- One half of the gearbox in a walking toy; it also carries both legs. Datum: hip axis, x = 0 at the joint with the other half; this half lies toward −x, y is back, z up.
- Hip pins: 4 mm, at y = 0 and 8, z = 0; up to 86 N on this side. Leg hubs start at x = −12.3.
- Crank journal: 6.8 mm at z = 25, shoulder at x = −15.2; 48 N.
- Gear pins: 2 × 20 mm, centred on x = 0, at z = 37.6 and 48.85. The lower gear ends at x = −5.5. A 20.5 mm wheel turns with the crank at x = −4.7 to −1.
- Motor: 20.1 × 15.1 × 25 mm, axis z = 58.85, front at x = 0, where the other half centres its 6 mm nose; terminals and a 10 mm boss at the rear.
- Thread-forming screws from the other half, 2.3 × 8 mm, heads seated at x = 2.6: (y, z) = (±5.8, 10), (−15.4, 64.5). At the first two it has sockets for posts, 4.8 mm wide and 0.8 mm deep.
- Torso screws, 2.3 mm, along y at x = 0: z = 72.2, seat y = 10.5; z = −9.2, between faces at y = ±0.8.
- The battery door's M2.5 nut at x = 0, z = 17, front face y = 22.4, must not be pushed forward out of its pocket. Its screw ends at y = 21.6.
- Battery well: y = 13.9, z = 21 to 69.
- A 0.9 mm supply lead runs along y under the crank, at x = −13.7, z = 15, and must be held there.
- Falls from 850 mm; 100,000 a year.

All the shafts lie along x, so a mould that opens along x forms every bearing and their spacing does not depend on assembly. I mould the half in ABS with 1.3 mm walls, tough enough for falls. Solid corners round the motor's pocket would be up to 4.5 mm thick, and a single block round both hip bores 4.7 mm; they would sink and pull pocket and bores out of shape. So the corners are cored from the joint side down to the case's floor, which leaves walls of 1.3 to 1.8 mm round the motor. These cores open into the pocket, as separate ones would be blades little more than 1 mm thick. Each hip bore has a boss of its own, 1.3 mm from the other, with 1.3 mm of wall round the bore, and up to 2.4 mm where it runs into the case's wall: below both bores and behind the rear one. Only the ear for the third screw stays thicker, up to 3.4 mm at its root, clear of pocket and bores.

The hip bosses reach in to x = −6. Less a lead-in of 0.3 mm at each end, that gives 5.4 mm of bearing: 86/(4 × 5.4) = 4.0 MPa. The crank's boss runs out to x = −15, for a bore of 6.9 mm and 4.3 mm long.

The motor's pocket has 0.6° of draft and fits closest at its closed end, which has a 10.4 mm high opening for the terminals and the boss. It holds the motor's flats over their whole length, and the round sides over the rear 14.3 mm. Blind seats hold the gear pins.

The lower lug takes the blows from the legs, so it widens from 4.2 to 11 mm from the joint plane where it meets the case. A forked fin on the back ends 0.7 mm short of the nut, and its gap clears the screw's tip. Screw posts are cored to take thread-forming screws. A fork under the crank's boss holds the supply lead. Its slot is open toward the leg, and at 1 mm wide it would let the 0.9 mm lead slip out; it is 0.7 mm wide at its root and 0.75 mm where the lead lies, which pinches the lead's soft insulation.

CAD program (CadQuery, mm):

```python
"""Gear case right."""

import math
import cadquery as cq

WALL = 1.3
DRAFT = 1.0
RIB_DRAFT = 0.6
ROOT, RIB_ROOT = 0.6, 0.5  # inside corners between walls, and at the foot of ribs and bosses
PILOT_D, CLEAR_D = 1.84, 2.6
POST_D = 4.6
SPIGOT = 0.8
CRANK_Z = 25
LINK_Y = 8
CROTCH_Z, LUG, LUG_HALF, LUG_ROOT_HALF = -9.2, 1.6, 4.2, 11
PACK_Y = 31.6
DOOR_SCREW_Z = 17
DOOR_CUP = 2
DOOR_SCREW = (2.5, 8, 3.5, 1.8)
DOOR_NUT, DOOR_NUT_Y = (5, 2), 24.4  # ISO 4032 M2.5: across flats, height; the face on which it bears
STAGES = ((0.5, 8, 32), (0.5, 9, 36), (0.6, 9, 33))  # module, and the teeth of pinion and wheel
CENTRES = [module * (small + large) / 2 for module, small, large in STAGES]
SECOND_Z = CRANK_Z + CENTRES[2]
FIRST_Z = SECOND_Z + CENTRES[1]
MOTOR_Z = FIRST_Z + CENTRES[0]
FIRST_X = (1, 6, 8.5)
SECOND_X = (-5.5, 2, 4.5)
GEAR_PIN_D, GEAR_PIN_LENGTH = 2, 20
JOURNAL_D = 6.8
JOURNAL_PLAY = 0.1
JOURNAL_X = (10, 15.2)
MOTOR_D = 20.1
MOTOR_FLATS = 15.1
MOTOR_LENGTH = 25
CASE = ((-4.4, -4.4, 4), (12.4, -4.4, 4), (12.6, 68.3, 4), (-12.6, 68.3, 4), (-12.6, 4, 4))
CASE_X = 12
CASE_SCREWS = ((-5.8, 10), (5.8, 10))
CASE_EAR = (-15.4, 64.5)
MOUNT_Y, MOUNT_Z = 10.5, 72.2
FORK_X, FORK_Z, FORK_SLOT = 15.5, 15, 0.7  # pinches a 0.9 supply lead under each crank
NUT_STOP_GAP, NUT_STOP_PRONG = 0.7, (1.5, 2.7)  # in front of the door's nut; the prongs' flanks, from the screw's axis
HIP_PIN_D = 4


def rod(at, way, d, length, draft=0.0):
    """A round rod; with draft it widens along its way."""
    if draft:
        solid = cq.Solid.makeCone(d / 2, d / 2 + length * math.tan(math.radians(draft)), length, cq.Vector(at), cq.Vector(way))
    else:
        solid = cq.Solid.makeCylinder(d / 2, length, cq.Vector(at), cq.Vector(way))
    return cq.Workplane(obj=solid)


def both(half):
    """The whole outline from its left half."""
    return (*half, *((-x, z, r) for x, z, r in half[::-1] if x))


def corners(u, v, r=0):
    """The outline of a rectangle between the limits u and v."""
    return ((u[0], v[0], r), (u[1], v[0], r), (u[1], v[1], r), (u[0], v[1], r))


def outline(points, x, grow=0.0):
    """A wire at x from corners (y, z, radius), with its sides moved outward by grow."""
    spots = [cq.Vector(u, v, 0) for u, v, _ in points]
    turn = math.copysign(1, sum(a.cross(b).z for a, b in zip(spots, spots[1:] + spots[:1])))
    arcs = []
    for before, spot, after, (_, _, r) in zip(spots[-1:] + spots, spots, spots[1:] + spots[:1], points):
        a, b = (spot - before).normalized(), (after - spot).normalized()
        spot = spot + (a + b).cross(cq.Vector(0, 0, 1)) * (turn * grow / (1 + a.dot(b)))
        r = max(r + grow * turn * math.copysign(1, a.cross(b).z), 0.3) if r else 0
        half = a.getAngle(b) / 2
        reach = r * math.tan(half)
        arcs.append([spot - a * reach, spot + (b - a).normalized() * (r / math.cos(half) - r), spot + b * reach] if r else [spot])
    wire = cq.Workplane("YZ", origin=(x, 0, 0)).moveTo(arcs[0][-1].x, arcs[0][-1].y)
    for arc in arcs[1:] + arcs[:1]:
        wire = wire.lineTo(arc[0].x, arc[0].y)
        if len(arc) > 1:
            wire = wire.threePointArc((arc[1].x, arc[1].y), (arc[2].x, arc[2].y))
    return wire.close().val()


def slab(points, start, stop, draft, grow=0.0):
    """An outline (y, z) drawn along x from start to stop; with draft it narrows toward stop."""
    shrink = abs(stop - start) * math.tan(math.radians(draft))
    return cq.Workplane(obj=cq.Solid.makeLoft([outline(points, start, grow), outline(points, stop, grow - shrink)], True))


def inside_corners(part, where=lambda p: True):
    """The edges at which two faces meet in a sharp hollow, if where holds for their middle."""
    solid = part.val()

    def hollow(edge):
        middle = edge.positionAt(0.5)
        if edge.Length() < 0.01 or not where(middle):
            return False
        faces = edge.ancestors(solid, "Face").Faces()
        if len(faces) != 2:
            return False
        a, b = (face.normalAt(middle) for face in faces)
        # Above one face and behind the other there is material only in a hollow
        return a.getAngle(b) > math.radians(25) and solid.isInside(middle + (a - b) * 0.01)

    return part.edges().filter(hollow)


def pilot(at, depth):
    """The cored hole for a screw toward -x, with a lead-in."""
    r = PILOT_D / 2
    tip = r - depth * math.tan(math.radians(RIB_DRAFT))
    return (
        cq.Workplane("XY", origin=at)
        .polyline([(0, 0), (0, r + 0.25), (-0.25, r), (-depth, tip), (-depth, 0)])
        .close()
        .revolve(360, (0, 0, 0), (1, 0, 0))
    )


def post(y, z):
    """A screw post that runs toward -x into the case's wall and stands past x = 0 by SPIGOT, cored to its root."""
    at = (SPIGOT, y, z)
    return rod(at, (-1, 0, 0), POST_D, SPIGOT + CASE_X - WALL / 2, RIB_DRAFT).cut(pilot(at, 16))


def bore(d, x0, x1, y=0.0, z=0.0, lead=0.3):
    """A hole along x with a lead-in at both ends."""
    r = d / 2
    return (
        cq.Workplane("XY", origin=(0, y, z))
        .polyline([(x0, 0), (x0, r + lead), (x0 + lead, r), (x1 - lead, r), (x1, r + lead), (x1, 0)])
        .close()
        .revolve(360, (0, 0, 0), (1, 0, 0))
    )


def motor_section(grow, x0, x1, draft):
    """The size 130 can along x: a circle with two flats."""
    flats = slab(corners((-15, 15), (MOTOR_Z - MOTOR_FLATS / 2 - grow, MOTOR_Z + MOTOR_FLATS / 2 + grow)), x0, x1, -draft)
    return rod((x0, 0, MOTOR_Z), (1, 0, 0), MOTOR_D + 2 * grow, x1 - x0, draft).intersect(flats)


def pin_seat(z, mouth):
    """The blind hole for one end of a gear's pin."""
    end = -(GEAR_PIN_LENGTH / 2 + 0.1)
    return rod((end, 0, z), (1, 0, 0), GEAR_PIN_D + 0.03, abs(end - mouth), RIB_DRAFT)


LUGS = ((MOUNT_Y - LUG / 2, 67.5, MOUNT_Z + 3, MOUNT_Z), (0, CROTCH_Z - 3, -3.6, CROTCH_Z))  # y, lower and upper end, and z of the hole


def lug_gusset():
    """The lower lug takes the blows from the legs, and so widens toward the case."""
    y, low, top, _ = LUGS[1]
    flare = (
        cq.Workplane("XZ", origin=(0, y, 0))
        .polyline([(0, low), (-LUG_HALF, low), (-LUG_ROOT_HALF, top - 2), (-LUG_ROOT_HALF, top), (0, top)])
        .close()
        .extrude(LUG, both=True)
    )
    return slab(corners((y - LUG / 2, y + LUG / 2), (low, top)), 0, -LUG_ROOT_HALF, RIB_DRAFT).intersect(flare)


def nut_stop():
    """A fin on the back of the case, which keeps the door's nut in its pocket against the push of the screwdriver. Its forked end clears the screw's tip"""
    (inner, outer), end, floor = NUT_STOP_PRONG, DOOR_NUT_Y - DOOR_NUT[1] - NUT_STOP_GAP, PACK_Y - DOOR_CUP - DOOR_SCREW[1] - 0.6
    half = ((LUG / 2, CASE[1][0] - WALL / 2, 0), (LUG / 2, floor - WALL, RIB_ROOT), (outer, floor - WALL, RIB_ROOT), (outer, end, 0), (inner, end, 0), (inner, floor, 0.4))
    return slab([(y, DOOR_SCREW_Z + z, r) for z, y, r in both(half)], 0, -LUG_HALF, RIB_DRAFT)


def on_floor(part, *places):
    """The roots of the bosses that stand at places (y, z) on the floor of a case half."""
    return inside_corners(part, lambda p: abs(p.x + CASE_X - WALL) < 0.01 and any(math.dist((p.y, p.z), at) < 5 for at in places))


def case_half():
    """The case with its bearings, seats for the pins, a fork for a lead, and half of each mounting lug and of the nut's stop."""
    wall = WALL / 2 - CASE_X
    case = slab(CASE, 0, -CASE_X, DRAFT).faces("<X").edges().fillet(ROOT + WALL)
    case = case.cut(slab(CASE, 0, WALL - CASE_X, DRAFT, -WALL).faces("<X").edges().fillet(ROOT))
    case = case.union(rod((0.2 - JOURNAL_X[1], 0, CRANK_Z), (1, 0, 0), JOURNAL_D + 2.8, 3.8, DRAFT))
    case = inside_corners(case).fillet(ROOT)
    for way in (-1, 1):
        case = case.union(slab(corners((-1.5, 1.5), (FORK_Z + way * FORK_SLOT / 2, FORK_Z + way * (FORK_SLOT / 2 + 1.1))), wall, -FORK_X, RIB_DRAFT))
    # A boss for each hip pin, with a gap as wide as a wall between them
    for y in (0, LINK_Y):
        case = case.union(slab(corners((y - (LINK_Y - WALL) / 2, y + (LINK_Y - WALL) / 2), (-3.4, 3.4), 3.2), -6, wall, -DRAFT))
    for z, x in ((FIRST_Z, FIRST_X[0]), (SECOND_Z, SECOND_X[0])):
        tip = min(x - 0.2, 0)
        case = case.union(rod((tip, 0, z), (-1, 0, 0), 4.2, abs(wall - tip), RIB_DRAFT)).cut(pin_seat(z, tip))
    case = on_floor(case, (0, FIRST_Z), (0, SECOND_Z)).fillet(RIB_ROOT)
    for y, low, top, _ in LUGS:
        case = case.union(slab(corners((y - LUG / 2, y + LUG / 2), (low, top)), 0, -LUG_HALF, RIB_DRAFT))
    case = case.union(lug_gusset())
    case = inside_corners(case, lambda p: p.z < CASE[0][1] + 0.4 and abs(p.x) < 8).fillet(RIB_ROOT)
    case = case.union(nut_stop())
    case = inside_corners(case, lambda p: p.x < -1 and 12 < p.y < 13 and abs(p.z - DOOR_SCREW_Z) < 1.5).fillet(RIB_ROOT)
    for y, _, _, z in LUGS:
        case = case.cut(rod((0, y - 2, z), (0, 1, 0), CLEAR_D, 4))
    case = case.cut(bore(JOURNAL_D + JOURNAL_PLAY, 0.2 - JOURNAL_X[1], WALL - CASE_X, z=CRANK_Z))
    for y in (0, LINK_Y):
        case = case.cut(bore(HIP_PIN_D + 0.05, -CASE_X, -6, y=y))
    return case


def case_ear(x):
    y, z = CASE_EAR
    return slab(corners((y - 2.4, -11.6), (z - 2.4, z + 2.4), 1.1), 0, x, RIB_DRAFT)


def make_case_right():
    """The half with the motor's pocket."""
    end, shelf = -MOTOR_LENGTH - 0.05, MOTOR_Z - MOTOR_FLATS / 2 - 1.8
    filling = slab(CASE, 0, WALL / 2 - CASE_X, DRAFT, -WALL / 2).intersect(slab(corners((-20, 20), (shelf, 80)), 0, -CASE_X, -DRAFT))
    case = case_half().union(filling)
    case = inside_corners(case, lambda p: abs(p.z - shelf) < 0.5 and abs(p.y) > 1.5).fillet(0.4)
    case = case.union(motor_section(1.45, end - 1.3, 0, RIB_DRAFT))
    case = case.cut(motor_section(0.06, end, 0, RIB_DRAFT))
    # Hollows on both sides of the motor, out to the case's wall; the seats for its flats stay between them
    side, top, r = (v - WALL for v in CASE[2])
    for way in (-1, 1):
        room = slab(((way * 6, shelf + WALL, 1), (way * side, shelf + WALL, 1), (way * side, top, r), (way * 6, top, 1)), 0, WALL - CASE_X, DRAFT)
        case = case.cut(room.faces("<X").edges().fillet(ROOT))
    case = case.cut(cq.Workplane("XY").box(2, 28, 10.4).translate((end - 1, 0, MOTOR_Z)))
    case = case.cut(pin_seat(FIRST_Z, 0))
    for y, z in CASE_SCREWS:
        case = case.union(post(y, z))
    case = on_floor(case, *CASE_SCREWS).fillet(RIB_ROOT)
    return case.union(case_ear(-8)).cut(pilot((0, *CASE_EAR), 9))


result = make_case_right()
```
